- The rear skin of a wheel-shaped paint dispenser. The front needs a skin of the same outline with another window, and there is money for one tool: 300 of each a year.
- Datum: the wheel's axis, and the base's rear face, outward positive.
- It laps over a round sheet wrap, 501 mm outside radius, whose edge is at -54. Nine M4 nuts sit in the wrap at -62, every 30° from -30° to 210°.
- In the middle it lies on a flat plate at -8, with M4 nuts 235 mm from the axis at 0°, 90°, 180° and 270°. The plate is 510 mm across, and most of it should show.
- Below, it laps over the base: 750 mm wide, top edge 360 mm under the axis.
- Just above the base's rear wall a drip roof stands out to 4, about 356 mm under the axis, from 208 mm left of it to 170 mm right, seen from behind. On the wall lies a panel 1 mm thick, top edge 372 mm under the axis.
- On one side a hatch housing stands on the wrap; its near end is at -74.
- It may stand out 50 mm at most.
- Knocks in transport; paint and wet cloths.

One tool for two skins settles the method: vacuum-formed ABS, with window and holes cut afterwards. The wall is 3.5 mm, to stand knocks in transport.

A flat skin a metre across would drum and dent. This one is a domed ring that stands about 30 mm out and falls to a flat recess in the middle, so it is curved almost everywhere. The recess's inner face meets the plate at -8.

The rim has 3° of draft. It laps the wrap by 18 mm, and at the screws it is about 0.6 mm clear of it, so it slips on by hand. Nine screws there and four in the recess hold it.

At the bottom a straight plinth, 760 mm wide, takes the round shape over to the base. It laps the base by 10 mm, with 1.5 mm of play at rear and sides. In the middle a round tongue lets the dome run lower; it passes the drip roof by about 2 mm and the panel by 0.5 mm. The window is a 420 mm square with 120 mm corners, which start no cracks. They end 247 mm from the axis, and the plate behind them at 255 mm, so the skin laps the plate by 8 mm there. Corners of 80 mm would reach 264 mm: four gaps, up to 9 mm wide, would open onto the turning wheel and let fingertips and paint in.

The part in build123d (millimetres):

```python
"""Rear cover."""

import functools
import math
from build123d import *

X, Y, Z = Vector(1, 0, 0), Vector(0, 1, 0), Vector(0, 0, 1)
DOWN = (Align.CENTER, Align.CENTER, Align.MAX)


def polar(radius, degrees):
    return radius * math.cos(math.radians(degrees)), radius * math.sin(math.radians(degrees))


def at(x, y, z, out):
    """The place of a fastener: under its head, which looks along out."""
    return Location(Plane((x, y, z), z_dir=out))


def radial(radius, degrees, y):
    (x, z), (u, v) = polar(radius, degrees), polar(1, degrees)
    return at(x, y, z, (u, 0, v))


M4_CLEAR = 4.5
BASE_D = 590
COVER_WALL, COVER_EDGE, TOOL_FOOT = 3.5, -72, -90
RECESS_Z = -4.5
RECESS_R = 285
CONE_FOOT, CROWN, DOME_MID, SHOULDER = (287, 3), (324, 32), (425, 5), (504, -40)
COVER_DRAFT = 3
PLINTH_X, PLINTH_FACE, PLINTH_TOP, PLINTH_LOW, PLINTH_SLOPE, TONGUE_R = 380, 5, -335, -370, 30, 434
REAR_WINDOW, REAR_WINDOW_R = 420, 120  # the corners end 247 from the axis, on the plate behind
WRAP_R = 500
RIM_SCREW_Y, RIM_GRIP, RIM_ANGLES = 62, 5.4, range(-30, 211, 30)
FACING = Rot(90, 0, 0)  # turns a piece's z to the front
COVER_PLACES = [FACING, Pos(0, BASE_D, 0) * Rot(0, 0, 180) * FACING]
RIM_SCREWS = [radial(WRAP_R + RIM_GRIP, a, y) for y in (RIM_SCREW_Y, BASE_D - RIM_SCREW_Y) for a in RIM_ANGLES]
REAR_COVER_SCREWS = [at(polar(235, a)[0], BASE_D + RECESS_Z, polar(235, a)[1], Y) for a in range(0, 360, 90)]


def front(y):
    """A plane for sketches in x and z."""
    return Plane.XZ.offset(-y)


def side(x):
    """A plane for sketches in y and z."""
    return Plane.YZ.offset(x)


def level(z):
    return Plane.XY.offset(z)


def outline(plane, points, radius=0):
    """A polygon, with its corners rounded."""
    with BuildSketch(plane) as sketch:
        with BuildLine():
            Polyline(*points, close=True)
        make_face()
        if radius:
            fillet(sketch.vertices(), radius)
    return sketch.sketch


def corners(sketch, *points):
    return [sketch.vertices().sort_by_distance((*p, 0))[0] for p in points]


def holes(places, d, depth=8, above=1):
    """Drills the piece in hand under each fastener's head."""
    with Locations(*[p * Pos(0, 0, above) for p in places]):
        Cylinder(d / 2, depth + above, align=DOWN, mode=Mode.SUBTRACT)


CUT = Mode.SUBTRACT
COVER_TAPER = math.tan(math.radians(COVER_DRAFT))


def plinth(inset, low):
    """The straight foot of a cover, which laps over the base."""
    face, half = PLINTH_FACE - inset, PLINTH_X - inset
    top, spread = PLINTH_TOP - inset * math.tan(math.radians(45 - PLINTH_SLOPE / 2)), COVER_TAPER * (face - low)
    with BuildPart() as part:
        extrude(outline(side(-400), [(-530, face), (top, face), (top + (face - low) * math.tan(math.radians(PLINTH_SLOPE)), low), (-530, low)]), 800, dir=X)
        extrude(outline(front(-600), [(-half, face), (half, face), (half + spread, low), (-half - spread, low)]), 600, dir=Y, mode=Mode.INTERSECT)
        fillet([e for e in part.edges() if e.center().Y > -529 and e.center().Z > low + 1], 7 - inset)
    return part.part


@functools.cache
def cover_body(inset):
    """The domed ring and its plinth, so far inside the outer skin; z points out of the machine."""
    low = TOOL_FOOT - 20
    with BuildPart() as part:
        with BuildSketch(Plane.XZ) as section:
            with BuildLine():
                Polyline(CROWN, CONE_FOOT, (RECESS_R, RECESS_Z), (-20, RECESS_Z), (-20, low), (SHOULDER[0] + COVER_TAPER * (SHOULDER[1] - low), low), SHOULDER)
                ThreePointArc(SHOULDER, DOME_MID, CROWN)
            make_face()
            if inset:
                offset(amount=-inset, kind=Kind.INTERSECTION)
            for corner, radius in (((RECESS_R, RECESS_Z), 3 + inset), (CONE_FOOT, 9 - inset), (CROWN, 24 - inset), (SHOULDER, 14 - inset)):
                fillet(corners(section, corner), radius)
            Rectangle(600, 400, align=(Align.MIN, Align.CENTER), mode=Mode.INTERSECT)
        revolve(axis=Axis.Z)
        add(plinth(inset, low + 10))
    return part.part


def cover_outline():
    """Seen along the axis: level under the plinth, with a round tongue in the middle."""
    with BuildSketch() as sketch:
        with Locations((0, PLINTH_LOW)):
            Rectangle(1100, 900, align=(Align.CENTER, Align.MIN))
        Circle(TONGUE_R)
        fillet([v for v in sketch.vertices() if abs(v.X) < TONGUE_R and abs(v.Y - PLINTH_LOW) < 0.1], 40)
    return sketch.sketch


def rear_window():
    with BuildSketch() as sketch:
        RectangleRounded(REAR_WINDOW, REAR_WINDOW, REAR_WINDOW_R)
    return sketch.sketch


window = rear_window()
place = COVER_PLACES[1]
screws = REAR_COVER_SCREWS

with BuildPart() as part:
    add(cover_body(0))
    extrude(level(COVER_EDGE) * cover_outline(), 200, dir=Z, mode=Mode.INTERSECT)
    add(cover_body(COVER_WALL), mode=CUT)
    extrude(window, 20, both=True, mode=CUT)
    holes([place.inverse() * p for p in screws], M4_CLEAR)
    holes([FACING.inverse() * p for p in RIM_SCREWS[:len(RIM_ANGLES)]], M4_CLEAR)

result = part.part
```
